When the parking stand of a powered chair is down, a rubber buffer on its crank comes up against a fixed stop under the seat. The same stop carries the switch that reports the stand as locked.

Measured down from the underside of the 4 mm steel seat plate:
- the buffer, 25 mm in diameter, must be met square at 44 mm, directly below the stop's middle;
- the switch is an M8 x 1 threaded barrel, 34 mm long, lying level with its axis at 24.5 mm; its face stands 17 mm to one side of the stop's middle, and must be adjustable along its axis;
- the buffer pushes up with about 500 N.

The seat frame is welded steel and is painted afterwards. 1,500 a year.

A 500 N push straight up is little for steel, so the switch and the buffer set the size. A 20 mm square bar covers most of the 25 mm buffer and leaves 6 mm of metal on each side of the M8 thread. Beside the thread 240 mm² are left, on which the push makes about 2 MPa.

S235 bar welds readily to the seat plate and needs only a saw cut at 44 mm and one tapped hole, 19.5 mm from the lower end. The thread runs right through the 20 mm, so the switch can be screwed in or out to set its gap, then locked with a nut. The square section gives the drill and the nut a flat face. The thread is masked when the frame is painted.

CAD program (CadQuery, mm):

```python
"""Stop post. z runs up from its lower end, which meets the buffer; the underside of the seat plate is at z = 44."""

import cadquery as cq

SEAT_Z = 497
SEAT_T = 4
SEAT_UNDER = SEAT_Z - SEAT_T
SHAFT_Z = 451
BUFFER_H = 20
BUFFER_X = 51
TAB_Z = -22
STOP_POST = 20
SENSOR_AT = (BUFFER_X, 17.5)

STOP_POST_L = SEAT_UNDER - SHAFT_Z - TAB_Z - BUFFER_H

post = (
    cq.Workplane("XY")
    .box(STOP_POST, STOP_POST, STOP_POST_L, centered=(True, True, False))
    .edges("|Z")
    .fillet(1)
    .faces("<Y")
    .workplane(origin=(0, 0, SENSOR_AT[1] - TAB_Z - BUFFER_H))
    .hole(8)
)

result = post
```
